- Lets a carriage slide up and down a fixed post on a seabed instrument.
- Datum: the carriage plate's top face, on the post's axis.
- Post: 12 mm bright stainless bar, upright.
- Carriage plate: 4 mm, up to 0.3 mm thicker, with a 20 mm H8 seat. In one of the two positions the seat is 1 mm longer sideways, and the bush must be free to shift in it.
- Plate edge round the seat: 19 mm radius.
- Free height below the plate: 30 mm.
- Side force 106 N, speed 1.5 mm/s, travel 200 mm.
- Sea water with silt, -2 to 40 °C, no lubricant.
- Yearly need: 24.

Ball guides would rust and fill with silt, so I use a plain bush. Acetal takes up little water, runs on wet stainless without grease and turns cleanly from rod; 24 a year is no case for a mould.

The bore is 12.1 mm and the bush 23 mm long, so 106 N gives only 106 / (12.1 × 23) = 0.4 MPa. Most of that length is a flange 15 mm high and 38 mm across, matching the plate's edge, which rests on the plate and keeps the bush square.

The neck is 19.95 mm, a close sliding fit in the seat. Its groove starts 4.3 mm under the flange, so a circlip holds even the thickest plate without pinching it. The bush can then shift in the longer seat. Chamfers at both ends of the bore lead it onto the post.

The part in build123d (millimetres):

```python
"""Guide bush."""

from build123d import *

PLATE = 4  # the carriage plate
SHEET_PLAY = 0.3  # a groove round a plate, which may come so much thicker
CIRCLIP = {16: (15.2, 1.0, 3.7, 2.2), 20: (19, 1.2, 4, 2.6), 25: (23.9, 1.2, 4.4, 3)}  # DIN 471: groove, thickness, lug, back
CLIP_PLAY = 0.1  # a circlip's groove is so much wider than the clip
EDGE = 0.5  # broken edges and lead-ins
POST_D = 12
BUSH_D, BUSH_H, BUSH_NECK, BUSH_TAIL = 38, 15, 20, 4
BUSH_PLAY = 0.1
NECK_PLAY = 0.05


def outline(*corners):
    """A polygon through (x, y) or (x, y, corner radius)."""
    with BuildSketch() as flat:
        with BuildLine():
            Polyline(*[c[:2] for c in corners], close=True)
        make_face()
        for x, y, radius in (c for c in corners if len(c) > 2):
            fillet(flat.vertices().sort_by_distance((x, y, 0))[0], radius)
    return flat.sketch if flat.face().normal_at().Z > 0 else Sketch([-flat.face()])


def section(*steps):
    """Half the section of a turned piece, upright on the XZ plane, through (diameter, z) or (diameter, z, radius)."""
    return Plane.XZ * outline(*[(c[0] / 2, *c[1:]) for c in steps])


def bush_groove(neck, plate=PLATE):
    """Top and bottom of the circlip's groove, just under the plate."""
    return -plate - SHEET_PLAY, -plate - SHEET_PLAY - CLIP_PLAY - CIRCLIP[neck][1]


outside = BUSH_D
seat = BUSH_NECK
bore = POST_D + BUSH_PLAY
plate = PLATE

neck, groove, (top, low), end = seat - NECK_PLAY, CIRCLIP[seat][0], bush_groove(seat, plate), -plate - BUSH_TAIL
with BuildPart() as bush:
    revolve(section((bore, end + EDGE), (bore + 2 * EDGE, end), (neck - 2 * EDGE, end), (neck, end + EDGE), (neck, low), (groove, low), (groove, top), (neck, top), (neck, 0),
                    (outside, 0), (outside, BUSH_H - 1), (outside - 2, BUSH_H), (bore + 2 * EDGE, BUSH_H), (bore, BUSH_H - EDGE)), Axis.Z)

result = bush.part
```
